This is the sliding half of a bench vise. Datum: tunnel floor and gripping plane, vise shut; "behind" is toward the body.

- Tunnel: 62.3 x 65.8 mm. Floor from 3.5 to 142 mm behind, roof from 19 to 156 mm behind. Stroke 152 mm, with at least 100 mm under the roof when open.
- Fixed nut inside: 32 mm barrel centred 29.5 mm up, on a foot 28 mm wide and 17 mm high.
- Screw: 20 mm, same axis. Its head bears on a 34 x 3 mm hardened washer whose face is 66 mm in front. A 27 mm spring pushes forward on an inner face 50 mm in front; its rear end, 25 mm further back, rests on a loose 37 x 3 mm washer.
- Insert: 152 x 19 x 9 mm, lower edge 118 mm up, two M6 screws 75 mm apart.
- Limit load: 35.6 kN at 127.5 mm up.
- Free depth below the insert's top: 60 mm.
- Tail no more than 320 mm behind; low mass matters.
- 20,000 a year.

Grip acts 98 mm above the screw, so the piece is mainly a bending member that must also hide a nut. Jaw and beam are one ductile iron casting, made on its side round a core. The beam is a channel, open below, 60 mm wide and 65.5 mm high. Its 6 mm walls thicken to 13.5 mm rails where bending is greatest, which leaves 33 mm between them for the nut's foot. At the limit load the lower edge sees about 176 MPa; the throat's edge, the worst place, may reach the 320 MPa proof stress.

Side guides, 62 mm wide, occupy only the top 11.5 mm, so less is machined. The tail ends 279 mm behind the gripping plane; wide open, 108 mm remains under the roof.

The front wall is 16 mm thick, with a 34.5 mm seat that sinks the thrust washer flush. The jaw is cored hollow for mass. Its milled step carries the insert, and a 28 mm radius eases the throat.

CAD program (FreeCAD, mm):

```python
"""Moving jaw, drawn with the vise shut: x = 0 is 81.5 mm behind the gripping plane, z = 0 is 48 mm below the tunnel floor, and +x points away from the body."""

import math
import FreeCAD as App
import Part
from FreeCAD import Vector

DRAFT, STOCK, EDGE, BLEND = 1.5, 2.5, 2, 3  # draft angle, machining stock, outside and inside radii
COVE = 5
JAW_W = 152
JAW_FACE = 81.5
THROAT_Z = 149
FLARE_Z = 146
BAR_BACK, BAR_LIP, BAR_Z, BAR_TOP = 24, 3, 154.5, 184  # back and lip lie so far from the gripping plane
BAR_W = 150  # 1 mm inside each end of the insert, so that the mill can hold it
INSERT_T = 9
INSERT_H = 19
STEP_Z = 166
INSERT_Z = STEP_Z + INSERT_H / 2
INSERT_PITCH = 75
INSERT_M = 6
INSERT_TAP_DEPTH = 9.8
INSERT_DRILL = 5
INSERT_DRILL_DEPTH = 11.3
FLOOR_Z, BEAM_TOP, GUIDE_H = 48, 113.5, 11.5
BEAM_W = 60
GUIDE_W = 62
BEAM_REAR, GUIDE_END, JAW_FRONT = -197.5, 63.5, 147.5
NECK_X, NECK_R, NECK_TOP_R, BROW_Z = 98.5, 28, 12, 115
NECK_Y, NECK_Z, JAW_DOME, JAW_DOME_R, JAW_FLARE_R = 43, 121, (31, 0, 85), 126, 30
CHANNEL_W, CHANNEL_TOP, CHANNEL_R, CHANNEL_END = 48, 106.5, 12, 131.5
RAIL_GAP, RAIL_Z, RAIL_TOP, RAIL_START, RAIL_FULL = 33, 60, 66, -160, -115  # the walls thicken into rails where the beam is bent most
NECK_HOLLOW = [(106, 70, 5), (131, 70, 5), (131, 150, 10), (106, 178, 8)]
SCREW_Z = 77.5
SCREW_HOLE = 21
THRUST_T = 3
SEAT_D = 34.5
SEAT_X = JAW_FRONT - THRUST_T
SPRING_L = 25
WASHER_T = 3
WASHER_X = CHANNEL_END - SPRING_L - WASHER_T
FAR = 400  # beyond every piece

X_AXIS = Vector(1, 0, 0)


def tan(degrees):
    return math.tan(math.radians(degrees))


def block(x0, x1, width, z0, z1):
    """A box that is centred on the middle plane."""
    return Part.makeBox(x1 - x0, width, z1 - z0, Vector(x0, -width / 2, z0))


def outline(corners):
    """A closed wire from (x, y, radius) corners."""
    points = [Vector(x, y, 0) for x, y, _ in corners]
    count = len(points)
    bends = []
    for i, point in enumerate(points):
        radius = corners[i][2]
        back = (points[i - 1] - point).normalize()
        ahead = (points[(i + 1) % count] - point).normalize()
        half = back.getAngle(ahead) / 2
        inward = (back + ahead).normalize()
        reach = radius / math.tan(half)
        middle = point + inward * (radius / math.sin(half) - radius)
        bends.append((point + back * reach, middle, point + ahead * reach))
    edges = []
    for i, (start, middle, end) in enumerate(bends):
        if corners[i][2]:
            edges.append(Part.Arc(start, middle, end).toShape())
        edges.append(Part.LineSegment(end, bends[(i + 1) % count][0]).toShape())
    return Part.Wire(edges)


def slab(corners, width, edge=0):
    """The near half of a side outline, drafted from the parting on the middle plane."""
    middle = outline(corners)
    end = middle.makeOffset2D(-width / 2 * tan(DRAFT), join=2).Wires[0]
    end.translate(Vector(0, 0, width / 2))
    part = Part.makeLoft([middle, end], True)
    part.rotate(Vector(0, 0, 0), X_AXIS, 90)
    if edge:
        side = min(part.Faces, key=lambda face: face.CenterOfMass.y)
        part = part.makeFillet(edge, side.Edges)
    return part


def pad(x0, x1, width, z0, z1, corner=BLEND, edge=1):
    """The near half of a drafted slab with a rectangular side."""
    return slab([(x0, z0, corner), (x1, z0, corner), (x1, z1, corner), (x0, z1, corner)], width, edge)


def whole(half):
    return half.fuse(half.mirror(Vector(0, 0, 0), Vector(0, 1, 0)))


def edge_near(part, *point):
    vertex = Part.Vertex(*point)
    return min(part.Edges, key=lambda edge: edge.distToShape(vertex)[0])


def jaw_blank(side, flank, dome, dome_r, dome_z):
    """The near half of a side outline, within a flank that flares out to the jaw's width, with a domed back above dome_z."""
    wide = BAR_W / 2 - 1
    section = Part.Face(outline([(0, 0, 0), *flank, (wide, BAR_Z + 4, 0), (wide, FAR, 0), (0, FAR, 0)]))
    section.Placement = App.Placement(Vector(FAR, 0, 0), App.Rotation(-90, 0, 90))
    blank = section.extrude(Vector(-2 * FAR, 0, 0)).common(slab(side, JAW_W))
    blank = blank.makeFillet(EDGE, [edge_near(blank, 0, -BEAM_W / 2, FLOOR_Z - STOCK)])
    ball = Part.makeSphere(dome_r)
    ball.Placement = App.Placement(Vector(*dome), App.Rotation(Vector(0, 0, 1), 90))
    back = Part.makeBox(2 * FAR, FAR, FAR, Vector(-FAR, -FAR / 2, 0))
    back.rotate(Vector(0, 0, 0), X_AXIS, DRAFT)
    back.translate(Vector(0, 0, dome_z))
    blank = blank.cut(back.cut(ball))
    domes = [face for face in blank.Faces if isinstance(face.Surface, Part.Sphere)]
    rim = max(domes, key=lambda face: face.Area).Edges
    rim = [e for e in rim if -e.CenterOfMass.y > flank[0][0] - 2 * EDGE and dome_z + BLEND < e.CenterOfMass.z < BAR_Z + 5]
    return blank.makeFillet(EDGE, rim)


def jaw_bar(side):
    """The bar that carries an insert; side is -1 on the body and 1 on the moving jaw."""
    x0, x1 = sorted((JAW_FACE + side * BAR_LIP, JAW_FACE + side * BAR_BACK))
    return pad(x0, x1, BAR_W, BAR_Z, BAR_TOP, corner=3.5)


def insert_seat(side):
    """The back of an insert: x along it, y up, z toward the work."""
    return App.Placement(Vector(JAW_FACE + side * INSERT_T, 0, INSERT_Z), App.Rotation(-90 * side, 0, 90))


def insert_step(side):
    """The step that is milled for an insert, and its two tapped holes."""
    step = Part.makeBox(FAR, 2 * INSERT_H, INSERT_T, Vector(-FAR / 2, -INSERT_H / 2, 0))
    down = Vector(0, 0, -1)
    for x in (-INSERT_PITCH / 2, INSERT_PITCH / 2):
        step = step.fuse(Part.makeCylinder(INSERT_M / 2, INSERT_TAP_DEPTH, Vector(x, 0, 0), down))
        step = step.fuse(Part.makeCylinder(INSERT_DRILL / 2, INSERT_DRILL_DEPTH, Vector(x, 0, 0), down))
    step.Placement = insert_seat(side)
    return step


def jaw_casting():
    """The moving jaw's outside, with its machining stock."""
    sole = FLOOR_Z - STOCK - BEAM_W / 2 * tan(DRAFT)
    lip, crown, brow = JAW_FACE + BAR_LIP + 1, BAR_TOP - 0.5, JAW_FRONT + 10
    side = [(BEAM_REAR, sole, BLEND), (JAW_FRONT, sole, BLEND), (JAW_FRONT, BROW_Z, BLEND), (brow, BROW_Z + 7, 0), (brow, crown, 0), (lip + 4, crown, 0),
            (lip, BAR_Z + 3, 0), (NECK_X, THROAT_Z + 2, NECK_TOP_R), (NECK_X, BEAM_TOP - 0.5, NECK_R), (BEAM_REAR, BEAM_TOP - 0.5, BLEND)]
    jaw = jaw_blank(side, [(BEAM_W / 2, 0, 0), (BEAM_W / 2, NECK_Z, 20), (NECK_Y, FLARE_Z, JAW_FLARE_R)], JAW_DOME, JAW_DOME_R, BROW_Z)
    jaw = jaw.fuse(jaw_bar(1)).removeSplitter()
    jaw = jaw.makeFillet(EDGE, [edge_near(jaw, JAW_FACE + BAR_BACK, -JAW_W / 3, INSERT_Z)])
    jaw = jaw.fuse(pad(BEAM_REAR + 1, GUIDE_END, GUIDE_W + 2 * STOCK, BEAM_TOP - GUIDE_H - 1, BEAM_TOP + STOCK + 1)).removeSplitter()
    jaw = jaw.makeFillet(EDGE, [edge_near(jaw, 0, -BEAM_W / 2, BEAM_TOP - GUIDE_H)])
    return whole(jaw)


def channel(rear, bottom):
    """The beam's cored hollow, with its arched roof; at the front it runs up into the jaw."""
    half, gap = CHANNEL_W / 2, RAIL_GAP / 2
    side = [(gap, bottom, 0), (gap, RAIL_Z, BLEND), (half, RAIL_TOP, COVE), (half, CHANNEL_TOP, CHANNEL_R)]
    section = Part.Face(outline(side + [(-y, z, r) for y, z, r in reversed(side)]))
    section.Placement = App.Placement(Vector(rear, 0, 0), App.Rotation(90, 0, 90))
    hollow = section.extrude(Vector(CHANNEL_END - rear, 0, 0))
    end = max(hollow.Faces, key=lambda face: face.CenterOfMass.x)
    front = [e for e in end.Edges if e.CenterOfMass.z > bottom + 1]
    hollow = hollow.makeFillet(EDGE, front)
    # the rails taper out toward the tail
    plan = [(rear, -half), (RAIL_START, -half), (RAIL_FULL, -gap), (RAIL_FULL, gap), (RAIL_START, half), (rear, half), (rear, -half)]
    rails = Part.Face(Part.makePolygon([Vector(x, y, bottom) for x, y in plan])).extrude(Vector(0, 0, SCREW_Z - bottom))
    return hollow.fuse(rails).removeSplitter().fuse(whole(slab(NECK_HOLLOW, CHANNEL_W - 2, BLEND)))


jaw = jaw_casting()
jaw = jaw.cut(block(-FAR, FAR, FAR, 0, FLOOR_Z)).cut(channel(-FAR, 0)).cut(insert_step(1))

# top and side guides
jaw = jaw.cut(block(-FAR, GUIDE_END + 1, FAR, 0, BAR_Z).cut(block(-FAR, FAR, GUIDE_W, 0, BEAM_TOP)))

mouth = Vector(JAW_FRONT + 1, 0, SCREW_Z)
jaw = jaw.cut(Part.makeCylinder(SCREW_HOLE / 2, JAW_FRONT - WASHER_X, mouth, Vector(-1, 0, 0)))
jaw = jaw.cut(Part.makeCylinder(SEAT_D / 2, JAW_FRONT + 1 - SEAT_X, mouth, Vector(-1, 0, 0)))

result = jaw
Part.show(result)
```
